We need a cover that lies on the lid of a pipe crawler, takes the scuffs, backs up the lifting eye and carries a pad at the rear. Positions are from the middle of the lid's front edge, x across and y back.

- The lid is flat, 72 x 355 mm. Screw heads 5.5 mm across stand on it in two rows, at x ±31.5.
- Lifting eye: two M5 legs at x 0, y 191 and 207, with nuts on top of the cover and dome nuts under the lid. The pull is 200 N, upward, and the dome nuts pass it to the lid and so to the cover.
- Two M3 cap screws at x ±25, y 199 hold cover and lid to the hull.
- The pad is 4 mm thick. Two countersunk M3 x 8 screws hold it, at x 0, y 309 and 339. The lid must not be pierced for them.
- Wet, dirty, often knocked; light weight counts.
- Quantity: 20 a year.

I mill the cover from 5 mm phenolic laminate. It doesn't corrode, and at 282 x 53 mm it weighs about 105 g, where aluminium would weigh 200. The 53 mm width leaves 2 mm to the screw heads on each side.

The lift bends it between the two cap screws, 50 mm apart: 200 × 50 / 4 = 2,500 N mm. A strip 32 mm wide, less the eye's two 5.5 mm holes, sees 29 MPa even if the lid gives no help. A 3.4 mm hole at x 25 would break through the edge at 26.5, so those screws stand in open notches.

The pad's screws need nuts that nobody can reach. Each nut lies in a pocket from below, 5.7 mm wide, which keeps it from turning. The pocket is 3.5 mm deep and leaves 1.5 mm of laminate to clamp. The screw's tip then ends 1 mm above the lid.

The model, in CadQuery:

```python
"""Top cover."""

import math
import cadquery as cq

CLEAR = {3: 3.4, 4: 4.3, 5: 5.5, 6: 6.4, 8: 8.5}  # clearance holes
COVER_Y, COVER_L, COVER_W, COVER_T, COVER_SCREW_X = 64, 282, 53, 5, 25
PAD_SCREW_YS = (309, 339)
NUT_POCKET, NUT_POCKET_DEEP = (7.5, 5.7, 1.6), 3.5  # under the cover, holds an ISO 4032 M3 nut from turning
EYE_Y = 199
EYE_SPAN = 16
COVER_SCREWS = [(s * COVER_SCREW_X, EYE_Y) for s in (1, -1)]
EYE_LEGS = [(0, EYE_Y + s * EYE_SPAN / 2) for s in (-1, 1)]
PAD_SCREWS = [(0, y) for y in PAD_SCREW_YS]


def flat_plate(width, low, high, thickness, holes, corner=0.5):
    """A rectangle from y = low to high, with round holes given as (diameter, places)."""
    plate = (
        cq.Workplane("XY")
        .center(0, (low + high) / 2)
        .rect(width, high - low)
        .extrude(thickness)
        .edges("|Z")
        .fillet(corner)
    )
    for diameter, places in holes:
        plate = plate.cut(cq.Workplane("XY").pushPoints(places).circle(diameter / 2).extrude(thickness))
    return plate


cover = flat_plate(COVER_W, COVER_Y, COVER_Y + COVER_L, COVER_T, [(CLEAR[5], EYE_LEGS), (CLEAR[3], PAD_SCREWS)], 1)

# the two screws stand in open notches
notches = (
    cq.Workplane("XY")
    .pushPoints([(x + math.copysign(2, x), y) for x, y in COVER_SCREWS])
    .slot2D(4 + CLEAR[3], CLEAR[3])
    .extrude(COVER_T)
)

pocket_length, pocket_width, pocket_corner = NUT_POCKET
nut_pockets = (
    cq.Workplane("XY")
    .pushPoints(PAD_SCREWS)
    .rect(pocket_length, pocket_width)
    .extrude(NUT_POCKET_DEEP)
    .edges("|Z")
    .fillet(pocket_corner)
)

result = cover.cut(notches).cut(nut_pockets)
```
